- End stop of a robot's joint: it stands out of one casting and is struck from the side when the joint overruns.
- It sits in a round socket, 50 mm wide. Six sockets are 40 mm deep and one is 48. Each has an M8 thread in the middle of its floor, 15 mm deep.
- Datum: the face round the socket. Another part passes 45 mm above it, or 38 mm at the deeper socket.
- Worst blow: 120 kN, centred 23 mm above the face, at the deeper socket. At the others it is 100 kN at 24 mm.
- One pin carries a 40 mm thick block that slides over its end. Two carry a urethane tube of 49 mm bore.
- It must be replaceable after a crash.
- One type for all seven places in a robot; 7,000 a year.

A side blow on a short round post is bending: 120 kN × 23 mm = 2.8 kN m. On a 50 mm section that is about 225 MPa at the socket's mouth, and somewhat more inside. Mild steel would yield, so the pin is turned from 42CrMo4.

The diameter is 49.94 mm, which slides into the socket by hand and comes out again after a hit. The length of 82 mm stands 42 out of the 40 mm sockets and leaves 3 mm to the passing casting. In the deeper socket 34 mm stand out, enough for a blow centred at 23.

The socket takes the blow, so the pin only needs holding down. One M8 × 80 screw runs through a 9 mm bore. Its head lies in a 15 mm counterbore, 12 deep, where nothing can strike it, and 10 mm of thread enter the floor. Both ends are chamfered 0.5 mm for the socket and for what slides over the pin.

The part in CadQuery (millimetres):

```python
"""Stop pin. It stands on z = 0, the floor of its socket; the face round the socket lies at z = 40, or at z = 48 for the deeper one."""

import cadquery as cq

CLEARANCE = {3: 3.4, 4: 4.5, 5: 5.5, 6: 6.6, 8: 9, 10: 11, 12: 13.5, 16: 17.5, 20: 22}
HEAD = {3: 5.5, 4: 7, 5: 8.5, 6: 10, 8: 13, 10: 16, 12: 18, 16: 24, 20: 30}  # ISO 4762
LEAD_IN = 0.5
PLAY = 0.06

STOP_LENGTH = 82
STOP_D = 50

result = (
    cq.Workplane("XY")
    .circle((STOP_D - PLAY) / 2)
    .extrude(STOP_LENGTH)
    .faces(">Z")
    .workplane()
    .cboreHole(CLEARANCE[8], HEAD[8] + 2, 12)
    .faces("<Z or >Z")
    .edges()
    .chamfer(LEAD_IN)
)
```
